- Job: keep the tail pins of a robot hand's four finger actuators in their open beds, and hold one cable.
- Datum: wrist axis and wrist face; positions are (across, up) in mm on the flat back of the frame's beam.
- Pins, 3 mm diameter and 8 mm long, lie level with that face at (26.2, 55.2), (9.7, 55.7), (-5.3, 55.8) and (-20.4, 55.1). Their actuators lean 2°, 0°, -3° and -6° from upright.
- Each actuator's tail eye is 3 mm wide, stands 1.25 mm out of the face and rocks on its pin. From 4 mm above the pin the tail is 8 mm across. From 7.9 mm above it the actuator's case is 10.8 mm wide, and rocks up to 2.6° outward.
- M2 threads in the beam: (-12.9, 55.3), (2.2, 55.3), (17.3, 55.3).
- A 2.5 mm cable has to be tied at (16.4, 60.6).
- Load: thrust goes into the beds; about 2 N per pin pushes outward in a grip, and up to 5 N when a finger is blocked while it opens.
- It comes off whenever a finger is changed. Indoors, dry; 1,000 a year.

At most about 5 N tries to lift each pin, so a flat sheet is enough. I cut it by laser from 1.21 mm stainless 304, with its screw holes in the same cut and no bends.

The tail eyes stand out of the beam, so the plate needs a slot for each. The slots are 3.6 mm wide, which leaves 0.3 mm on each side of the eye, and they lean with their actuators. Beside them the teeth cover at least 1.6 mm of each pin end. The slots open at the top, and the teeth stop at 58 mm, below the point where the tails widen to 8 mm. The strip that joins the teeth is only about 1.1 mm high at its narrowest, which this load allows.

Three 2.2 mm holes take the M2 screws between the slots. For the cable a tongue 2 mm wide rises from the top edge, with a 3.6 mm head that stops the tie from slipping off. The head is only 1 mm high and ends at 63 mm, because the middle actuator's case starts at 63.6 mm and reaches 0.5 mm over it. As the case rocks, it comes down by about 0.12 mm, which leaves a gap of 0.48 mm; the screws' play in their holes can take 0.1 mm of that. With a head 0.4 mm higher the gap would fall below 0.1 mm, and that play could use it up.

CAD program (build123d, mm):

```python
"""Tail comb. Shuts the four tail pins in their beds, and has a tongue that the thumb's lead is tied to."""

import math
from build123d import *

FINGERS = {"index": (29, 136.5, 2, 46, 43.7), "middle": (9.7, 137, 0, 48.8, 42.8),
           "ring": (-9.6, 137, -3, 46, 0), "little": (-28.9, 136, -6, 38.5, 0)}
FINGER_TAIL = (8.4, -81.3)
COMB_SHEET = 1.21
COMB_SCREWS = [(-12.9, 55.3), (2.2, 55.3), (17.3, 55.3)]
LEAD_TIE = (16.4, 60.6)


def turned(p, angle, about=(0, 0)):
    """The point p, turned by angle round the origin and then moved by about."""
    c, s = math.cos(math.radians(angle)), math.sin(math.radians(angle))
    return about[0] + p[0] * c - p[1] * s, about[1] + p[0] * s + p[1] * c


def heading(a, b):
    return math.degrees(math.atan2(b[1] - a[1], b[0] - a[0]))


KNUCKLE_PLAN = [Location((y, z), -fan) for y, z, fan, _, _ in FINGERS.values()]


def grown(circles, by):
    return [(x, y, r + by) for x, y, r in circles]


def belt(circles, grow=0.0):
    """The face inside arcs and tangents that run anticlockwise round circles (x, y, r); r < 0 is a hollow."""
    circles = grown(circles, grow)
    following = circles[1:] + circles[:1]
    normals = [heading(a, b) - math.degrees(math.acos((a[2] - b[2]) / math.dist(a[:2], b[:2])))
               for a, b in zip(circles, following)]
    edges = []
    for a, b, enter, leave in zip(circles, following, normals[-1:] + normals, normals):
        sweep = (leave - enter) % 360 - (360 if a[2] < 0 else 0)
        if a[2]:
            edges.append(Edge.make_three_point_arc(*(turned((a[2], 0), enter + sweep * t, a) for t in (0, 0.5, 1))))
        edges.append(Edge.make_line(turned((a[2], 0), leave, a), turned((b[2], 0), leave, b)))
    return Face(Wire(edges))


def rounded(*corners):
    """The circles of an anticlockwise polygon with corners (x, y, radius)."""
    circles = []
    for before, corner, after in zip(corners[-1:] + corners, corners, corners[1:] + corners[:1]):
        turn = (heading(corner, after) - heading(before, corner) + 180) % 360 - 180
        r = math.copysign(corner[2], turn)
        centre = turned((0, r / math.cos(math.radians(turn / 2))), heading(before, corner) + turn / 2, corner)
        circles.append((*centre, r))
    return circles


def both_sides(corners):
    """The circles of a symmetric polygon, from the corners up its right side."""
    return rounded(*corners, *((-x, y, r) for x, y, r in reversed(corners)))


def window(x0, x1, y0, y1, r):
    return rounded((x0, y0, r), (x1, y0, r), (x1, y1, r), (x0, y1, r))


with BuildPart() as part:
    with BuildSketch():
        add(belt(window(-26, 29.6, 51.3, 58, 1.5)))
        with Locations(LEAD_TIE):
            # The head stays clear of the middle actuator's case, which rocks above it
            add(belt(both_sides([(1, -3, 0), (1, 1.4, 0.2), (1.8, 1.4, 0.4), (1.8, 2.4, 0.4)])))
        with Locations(*(place * Pos(0, FINGER_TAIL[1] + 2.4) for place in KNUCKLE_PLAN)):
            RectangleRounded(3.6, 10, 0.3, mode=Mode.SUBTRACT)
        with Locations(*COMB_SCREWS):
            Circle(1.1, mode=Mode.SUBTRACT)
    extrude(amount=COMB_SHEET)

result = part.part
```
